This is the lower half of a hollow, washable shell on the front of a clinic cabinet, bonded along its top to an upper half that is 344 mm wide at the cabinet and 236 mm wide 53 mm in front of it. The cabinet's front leans back 16° toward the floor; down that face from the shell's joint, two 8 mm pins stand 10 mm out at 205 mm, 100 mm each side of centre, on a steel cross tube 25.4 mm wide, a cover starts at 220 mm, and a switch with a 16 mm knob sticks out at 78 mm, 138 mm to the near side. A gutter reaches out of the cabinet into the shell, up to 53 mm off that face at 22 mm, and spans from 98 mm on the near side to 60 mm on the far side; the shell must clear it. A dividing wall inside the cabinet, 70 mm to the far side, must carry on through the shell; the shell pulls off by hand with no tools, may meet 120 N from below, and is needed 12 times a year.

Twelve a year won't pay for a mould, so the chin is printed in PETG with walls of about 3 mm. Its underside is cut level and serves as the printing face.

The pins locate it and take the push from below: 60 N each if it comes in the middle, but 120 × (172 + 100) / 200 = 163 N on one if it comes at the outer edge. On 8 × 10 mm of hole that is 2 MPa, which PETG bears easily. Their holes are 8.6 mm wide and 11 mm deep, in solid blocks of 28 × 36 mm. The same blocks hold two 10 mm magnets, 117 mm each side of centre, which grip the steel cross tube and let go when the shell is pulled. How the thin floor bears 120 N is still to be tested.

A 20 mm passage goes over the knob with 2 mm all round, so the switch stays behind. The dividing wall continues as a 6 mm rib that ends 2 mm off the cabinet's face and leaves room for a foam seal. The front wall clears the gutter by 3 mm, so it can't grow thicker inward by more than that.

Printed layers hold dirt, so the piece is filled, sanded and sealed with polyurethane inside and out.

CAD program (build123d, mm):

```python
"""Nose chin. The origin is level with the underside, 210 mm plumb below the cabinet edge of the shell's joint; x points away from the cabinet, y to the far side, z up."""

from math import cos, radians, sin, tan
from build123d import *

PLATE_T = 9.53
LOW, HIGH = (Align.CENTER, Align.CENTER, Align.MIN), (Align.CENTER, Align.CENTER, Align.MAX)
FLIP = Rot(180, 0, 0)


def polar(r, angle, x=0, y=0):
    return x + r * cos(radians(angle)), y + r * sin(radians(angle))


def slope(angle):
    return tan(radians(angle))


def pair(x, y):
    return [(x, -y), (x, y)]


def up(z, points):
    """Places on the level z whose own z points up: mouths of holes, seats of screws."""
    return [Pos(x, y, z) for x, y in points]


def down(z, points):
    return [Pos(x, y, z) * FLIP for x, y in points]


def on(place, places, gap=0):
    """Places given in the axes of a frame, as they lie in the part; gap lifts them along their own z."""
    return [place * p * Pos(0, 0, gap) for p in places]


FRAME_Z = 687
REAR_X, REAR_L, TOP_L, NOSE_L = -343, 390, 972, 176
TOP_RISE, FRONT_LEAN = 26, 16
NOSE_MITRE = (TOP_RISE + FRONT_LEAN) / 2
HEEL = (REAR_X, FRAME_Z)
SHOULDER = (REAR_X, FRAME_Z + REAR_L)
PEAK = polar(TOP_L, TOP_RISE, *SHOULDER)
NOSE = polar(NOSE_L, TOP_RISE - 90, *PEAK)
FRONT_L = (NOSE[1] - FRAME_Z) / cos(radians(FRONT_LEAN))
TOE = polar(FRONT_L, -90 - FRONT_LEAN, *NOSE)
PROFILE = [HEEL, SHOULDER, PEAK, NOSE, TOE]
HEADINGS = [90, TOP_RISE, TOP_RISE - 90, -90 - FRONT_LEAN, 180]
REAR_FACE, TOP_FACE, NOSE_FACE, FRONT_FACE, BOTTOM_FACE = [Pos(x, 0, z) * Rot(0, -a, 0) for (x, z), a in zip(PROFILE, HEADINGS)]
CHIN_TUBE = 205
CROSS_HOLE_Y = 100
PRINT_WALL, PRINT_LAND, GLUE_GAP = 3, 2.5, 0.1
HOOD_BASE = 172
HOOD_CREST = 118
HOOD_H = 50
CHIN_Z = 1135
CHIN_X = 649
NOSE_PIN_D, NOSE_PIN_L, NOSE_MAGNET_Y = 8, 10, 117
LEVER_AT, LEVER_REACH, LEVER_WAY = (78, -138), 95, 20
BELT_PLATE_Y = 60
BULKHEAD_Y = BELT_PLATE_Y + PLATE_T
RIB_SPAN = (BULKHEAD_Y - 2.5, BULKHEAD_Y + 3.5)
RIB_GAP = 2


def under(face, along, depth):
    """Where a point under one of the frame's faces lies in the side view."""
    point = (face * Pos(along, 0, -depth)).position
    return point.X, point.Z


def drill(d, places, depth):
    with Locations(*places):
        Cylinder(d / 2, depth, align=HIGH, mode=Mode.SUBTRACT)


def block(x, y, z, mode=Mode.ADD):
    """A box between the ends of three spans."""
    with Locations(tuple(sum(span) / 2 for span in (x, y, z))):
        Box(*(abs(b - a) for a, b in (x, y, z)), mode=mode)


def hood_section(base, crest, wall=0):
    """The shell's section from a point on the cabinet's face to a point on the shell's front, both (x, z); with a wall, the room inside."""
    low, high = Vector(base[0], 0, base[1]), Vector(crest[0], 0, crest[1])
    way = (high - low).normalized()
    low_y, high_y = HOOD_BASE - 1.5 * wall, HOOD_CREST - 0.5 * wall
    high -= way * (1.1 * wall)
    half = [(low, low_y), (low + way * PRINT_LAND, low_y), (high, high_y)]
    return Face(Wire.make_polygon([p + Vector(0, y) for p, y in half] + [p - Vector(0, y) for p, y in half[::-1]]))


MITRE_CREST = (NOSE_L + HOOD_H * slope(NOSE_MITRE), HOOD_H)
MAGNET_D, MAGNET_T = 10, 3
CHIN_MAGNETS = pair(CHIN_TUBE, NOSE_MAGNET_Y)
CHIN_PINS = pair(CHIN_TUBE, CROSS_HOLE_Y)


def nose_room(sections, face=Pos()):
    """Hollows the part at hand, but for the rib that carries the dividing wall on."""
    with BuildPart(mode=Mode.PRIVATE) as room:
        loft(sections, ruled=True)
        with Locations(face):
            block((-NOSE_L, 2 * NOSE_L), RIB_SPAN, (RIB_GAP, 3 * HOOD_H), Mode.SUBTRACT)
    add(room.part, mode=Mode.SUBTRACT)


CHIN_PLACE = Pos(NOSE[0], 0, CHIN_Z)
CHIN_FRAME = CHIN_PLACE.inverse() * FRONT_FACE

crest = under(NOSE_FACE, MITRE_CREST[0], -HOOD_H)
mitre = ((-GLUE_GAP * slope(FRONT_LEAN), NOSE[1] - CHIN_Z - GLUE_GAP), (crest[0] - NOSE[0], crest[1] - CHIN_Z - GLUE_GAP))
level = lambda z: (((z - NOSE[1] + CHIN_Z) * slope(FRONT_LEAN), z), (CHIN_X - NOSE[0], z))
with BuildPart() as part:
    loft([hood_section(*level(0)), hood_section(*mitre)], ruled=True)
    nose_room([hood_section(*level(PRINT_WALL), PRINT_WALL), hood_section(*mitre, PRINT_WALL)], CHIN_FRAME)
    with Locations(*on(CHIN_FRAME, up(0, pair(CHIN_TUBE + 2, (CROSS_HOLE_Y + NOSE_MAGNET_Y) / 2)))):
        Box(28, 36, NOSE_PIN_L + 4, align=LOW)
    split(bisect_by=Plane.XY, keep=Keep.TOP)
    drill(NOSE_PIN_D + 0.6, on(CHIN_FRAME, down(0, CHIN_PINS)), NOSE_PIN_L + 1)
    drill(MAGNET_D + 0.3, on(CHIN_FRAME, down(0, CHIN_MAGNETS)), MAGNET_T)
    drill(LEVER_WAY, on(CHIN_FRAME, up(LEVER_REACH, [LEVER_AT])), LEVER_REACH)  # passes over the jog knob

result = part.part
```
